Technicians set a measuring carriage by holding a gauge, 30 mm wide, against the side of an aluminium spindle body. The spot wears and dents, so it needs a hard face that can be replaced.

The side is flat and lies 32.5 mm from the spindle axis. The gauge touches it right at the front edge, centred level with the axis. Behind that spot is a round recess: the wall is only 1 mm thick in the middle, and grows to about 8 mm at 20 mm above and below. The carriage passes close by, so nothing, fasteners included, may lie more than 38 mm from the axis. The load is hand pressure only. We build 200 spindles a year, with one such face on each.

A flat strip of 1 mm 304 sheet does this. It is harder than the aluminium, needs no plating and can be laser-cut complete with its holes, so no tool has to be made.

I make it 45 × 6 mm with 0.5 mm corners and set its long edge flush with the body's front edge. Two M1.6 screws go 40 mm apart, where the wall behind is about 8 mm thick; towards the middle the wall soon gets too thin for a thread. The strip also spreads the gauge's pressure over the thin wall.

Pan heads save countersinking the sheet, and stand 1.3 mm proud. They are 3.2 mm wide and leave 36.8 mm between them for the 30 mm gauge. The outermost point is 32.5 + 1 + 1.3 = 34.8 mm from the axis.

The part in build123d (millimetres):

```python
"""Edge strip."""

from build123d import *

CLEAR = {1.6: 1.8, 2: 2.4, 2.5: 2.9, 4: 4.5}
LEAD_IN = 0.5
STRIP_L, STRIP_W, STRIP_T, STRIP_PITCH = 45, 6, 1, 40
STRIP_HOLES = (-STRIP_PITCH / 2, STRIP_PITCH / 2)

with BuildPart() as strip:
    with BuildSketch():
        RectangleRounded(STRIP_W, STRIP_L, LEAD_IN)
        with Locations([(0, y) for y in STRIP_HOLES]):
            Circle(CLEAR[1.6] / 2, mode=Mode.SUBTRACT)
    extrude(amount=STRIP_T)

result = strip.part
```
